- Holds a router gantry's guide tube on a wooden table. The wheels run along the top of the tube, so it must stay bare from 25 mm above the table upward.
- Tube: steel, 30 mm outside diameter, 2,736 mm long, axis 19 mm above the table. It is pressed in from above by hand and must come out again.
- Clips stand 285 mm apart along the tube.
- Load from the passing gantry: up to 80 N down, with up to 58 N sideways at the tube's axis.
- Room: bolt heads on the wheels pass 25 mm above the table. The table's edge is 48 mm from the tube's axis.
- Dusty indoor shop, up to 30 °C.
- 10,000 a year.

The tube has to snap in yet stay free on top, so I wrap it just past its middle. The lips end 4 mm above the axis, 23 mm over the table, under the passing bolt heads. A 45-degree lead-in leaves a mouth of about 29.1 mm, so each lip springs out by less than 0.5 mm. With a 2.4 mm wall and some 19 mm of free height the strain is 1.5 x 0.46 x 2.4 / 19² = 0.5%, which PLA stands.

The tube rests on a foot 4 mm thick, which sets its height. With 80 N down and 58 N sideways the force leans 36 degrees, and meets the seat close to where the wall grows out of the foot. The foot reaches 28 mm to each side and takes two countersunk 4 mm wood screws.

It is a filament print, 16 mm long, standing on its end. The layers then follow the section, and the lips bend along them instead of splitting.

The model, in build123d:

```python
"""Guide clip."""

import math
from build123d import *

Z = Vector(0, 0, 1)
CUT = Mode.SUBTRACT
SUNK_HEAD = {3: 6.72, 4: 8, 5: 11.2}  # ISO 10642 and wood screws, 90 degrees
TUBE_D = 30
GUIDE_Z = 19
CLIP_L = 16
CLIP_WALL = 2.4
CLIP_LIP = 4
CLIP_FOOT = 28


def way_of(place, local=Z):
    return (place * Location(local)).position - place.position


def rod(at, d, start, end, mode=Mode.ADD):
    """A cylinder along the z of a place."""
    with Locations(at * Location((0, 0, (start + end) / 2))):
        Cylinder(d / 2, abs(end - start), mode=mode)


def hole(at, d, start, end, up=None):
    """A hole; one that lies flat on the printer, whose upward way is up, gets a roof of 45 degrees."""
    if up is None or abs(up.dot(way_of(at))) > 0.01:
        return rod(at, d, start, end, CUT)
    r, ridge = d / 2, 0.55 * d
    with BuildSketch(Plane(at.position, x_dir=up, z_dir=way_of(at)).offset(start)) as outline:
        with BuildLine():
            arc = CenterArc((0, 0), r, 45, 270)
            Polyline(arc @ 1, (ridge, ridge - r * math.sqrt(2)), (ridge, r * math.sqrt(2) - ridge), arc @ 0)
        make_face()
    extrude(outline.sketch, amount=end - start, dir=way_of(at), mode=CUT)


def countersink(at, d, depth):
    hole(at, d + 0.5, 0, -depth)
    with Locations(at):
        Cone(d / 2, SUNK_HEAD[d] / 2, (SUNK_HEAD[d] - d) / 2, align=(Align.CENTER, Align.CENTER, Align.MAX), mode=CUT)


CLIP_SCREWS = [(k * (CLIP_FOOT - 5), 0, GUIDE_Z - TUBE_D / 2) for k in (-1, 1)]

foot = GUIDE_Z - TUBE_D / 2
with BuildPart() as part:
    with BuildSketch(Plane.XZ):
        with Locations((0, GUIDE_Z)):
            Circle(TUBE_D / 2 + CLIP_WALL)
        Rectangle(2 * CLIP_FOOT, GUIDE_Z + CLIP_LIP, align=(Align.CENTER, Align.MIN), mode=Mode.INTERSECT)
        Rectangle(2 * CLIP_FOOT, foot, align=(Align.CENTER, Align.MIN))
        with Locations((0, GUIDE_Z)):
            Circle(TUBE_D / 2, mode=CUT)
        Polygon((0, GUIDE_Z - 11), (20, GUIDE_Z + 9.2), (-20, GUIDE_Z + 9.2), align=None, mode=CUT)  # lead-in
    extrude(amount=CLIP_L / 2, both=True)
    for spot in CLIP_SCREWS:
        countersink(Location(spot), 4, foot)

result = part.part
```
